The shank of a loose key winds a toy through a 5.6 mm hole in its side. From the end of the winding arbor, a 2.4 mm square 9.5 mm long with corners rounded to 3.1 mm, the toy's wall is 1.5 mm further out and an arm, swung aside by hand, reaches 8.1 mm out, which the turning wings must clear. The wings are a plate 0.8 mm thick with a 1.4 mm hole 1.7 mm above its lower edge, fingers apply up to 150 N mm, and 50,000 keys are needed a year.

A solid bar with a square socket in its end is a heading job: the punch forms the socket, and no drilling or broaching is needed. I use C10C steel with a yellow zinc finish.

At 4.6 mm across, the stem enters the hole with 0.5 mm all round and keeps 0.5 mm of wall at the socket's corners. The socket is 2.5 mm square and 7 mm deep, so the key goes home on the arbor's end.

The stem is 21 mm long. A slot 0.8 mm wide and 3.4 mm deep in its outer end takes the wings, whose lower edge then lies 10.6 mm from the arbor's end, 2.5 mm clear of the arm. The two cheeks are staked into the plate's hole from both sides, so the wings can't pull out.

The model, in CadQuery:

```python
"""Key stem. A socket for the arbor's square, and a fork that is staked into the wings.
z runs outward from the socket's mouth; the arbor's end comes to z = 7, the socket's floor."""

import cadquery as cq

KEY_D, KEY_STEM, KEY_SOCKET, SOCKET_L, KEY_FORK, KEY_PEG = 4.6, 21, 2.5, 7, 3.4, 1.4
KEY_T = 0.8

is_set = True

# Lead-in chamfers on both ends
stem = cq.Workplane("XY").circle(KEY_D / 2).extrude(KEY_STEM).edges("%CIRCLE").chamfer(0.3)

stem = stem.cut(cq.Workplane("XY").rect(KEY_SOCKET, KEY_SOCKET).extrude(SOCKET_L))
stem = stem.cut(cq.Workplane("XY", origin=(0, 0, KEY_STEM)).box(2 * KEY_D, KEY_T, 2 * KEY_FORK))

if is_set:
    for s in (1, -1):
        peg = (
            cq.Workplane("XZ", origin=(0, s * KEY_T / 2, KEY_STEM - KEY_FORK / 2))
            .circle(KEY_PEG / 2)
            .extrude(s * KEY_T / 4)
        )
        stem = stem.union(peg)

result = stem
```
